Design the first gear of a toy car's drive, carried on a small motor's shaft. The shaft is 2 mm, with a 12-flute straight knurl 2.04 mm over its crests, starting 0.3 mm behind the tip and 4.5 mm long. It turns at up to 11,000 rpm both ways and stalls at 3.6 mN m. The mate is a 29-tooth crown gear, module 0.5, 20°, to be driven at 3.2:1. Its teeth lie 0.3 to 1.6 mm behind the shaft's tip; their tops are 1.95 mm from the shaft's axis and their roots 3.05. The motor may sit back by 0.8 mm without loss of tooth contact. There are 3 mm free ahead of the tip and 7.5 mm behind it. On its motor, the gear must pass a 6.2 mm hole. Yearly need: 2,000,000.

A ratio of 3.2 against 29 teeth gives 9. So few teeth would be undercut, so the profile is shifted outward by 0.35 of the module. Teeth of full height would then come to 5.85 mm and run nearly to a point, so the tips are cut down to 5.7 mm, which passes the 6.2 mm hole and stays 0.2 mm off the crown's roots.

Acetal, injection moulded, is slippery and springy enough for a press fit. The bore is 1.97 mm, 0.07 under the knurl; that strains the 0.8 mm ring by 3.6%. A weld line in so thin a ring could split, so the front end is closed, 0.9 mm thick, and gated at its middle. The melt then runs down the ring as one front.

The closed end also stops on the shaft's tip and sets the depth of the press. With 5 mm of length and a 0.3 mm chamfer, full teeth reach 0.9 mm past the crown's inner ends, more than the motor's possible setback.

The part in CadQuery (millimetres):

```python
"""Motor pinion: z = 0 is its open end, toward the motor; the shaft's tip stops at z = 4.1."""

from math import acos, cos, hypot, pi, radians, sin, tan
import cadquery as cq

LEAD_IN = 0.3
ROTOR_KNURL_D = 2.04
PINION_PRESS = 0.07
MODULE = 0.5
PRESSURE_ANGLE = 20
THINNING = 0.06
ROOT_R = 0.15
MOTOR_PINION = (9, 0.35, 5.7, 3.6, MODULE)
MOTOR_PINION_L, MOTOR_PINION_END = 5, 0.9  # its closed end stops on the shaft's tip; full teeth reach 0.9 past the crown's


def polar(radius, angle):
    return radius * cos(angle), radius * sin(angle)


def root_radius(gear):
    return gear[3] / 2


def tip_radius(gear):
    return gear[2] / 2


def spur(gear, height):
    """An involute gear, with thinned teeth and rounded roots."""
    teeth, shift, _, _, module = gear
    pressure = radians(PRESSURE_ANGLE)
    base, root, tip = module * teeth / 2 * cos(pressure), root_radius(gear), tip_radius(gear)

    def half_angle(radius):
        roll = acos(min(1, base / radius))
        on_pitch = (pi / 2 + 2 * shift * tan(pressure) - THINNING / module) / teeth
        return on_pitch + (tan(pressure) - pressure) - (tan(roll) - roll)

    start = max(base, root + ROOT_R * 1.2)
    radii = [start + (tip - start) * (k / 5) ** 1.5 for k in range(6)]
    flank = [polar(r, half_angle(r)) for r in radii]
    other_flank = [(x, -y) for x, y in reversed(flank)]
    tooth = (
        cq.Workplane("XY")
        .lineTo(*flank[0])
        .spline(flank[1:], includeCurrent=True)
        .threePointArc((tip, 0), other_flank[0])
        .spline(other_flank[1:], includeCurrent=True)
        .close()
        .extrude(height)
    )
    body = cq.Workplane("XY").circle(root).extrude(height)
    for k in range(teeth):
        body = body.union(tooth.rotate((0, 0, 0), (0, 0, 1), 360 / teeth * k))
    return (
        body.edges("|Z")
        .filter(lambda e: abs(hypot(e.Center().x, e.Center().y) - root) < 0.001)
        .fillet(ROOT_R)
    )


def pinion_on(gear, height):
    """A pinion standing on z = 0; the upper ends of its teeth are chamfered to slide into mesh."""
    lead_in = (
        cq.Workplane("XZ")
        .moveTo(tip_radius(gear), height)
        .polygon(4, 2 * LEAD_IN)
        .revolve(360, (0, 0, 0), (0, 1, 0))
    )
    return spur(gear, height).cut(lead_in)


def make_motor_pinion():
    """Closed at its front end: it is filled from the middle of that end, so the ring round the shaft has no weld line."""
    bore_r = (ROTOR_KNURL_D - PINION_PRESS) / 2
    bore = cq.Workplane("XY").circle(bore_r).extrude(MOTOR_PINION_L - MOTOR_PINION_END)
    return (
        pinion_on(MOTOR_PINION, MOTOR_PINION_L)
        .cut(bore)
        .faces("<Z")
        .edges("%CIRCLE")
        .filter(lambda e: abs(e.radius() - bore_r) < 0.001)
        .chamfer(LEAD_IN)
    )


result = make_motor_pinion()
```
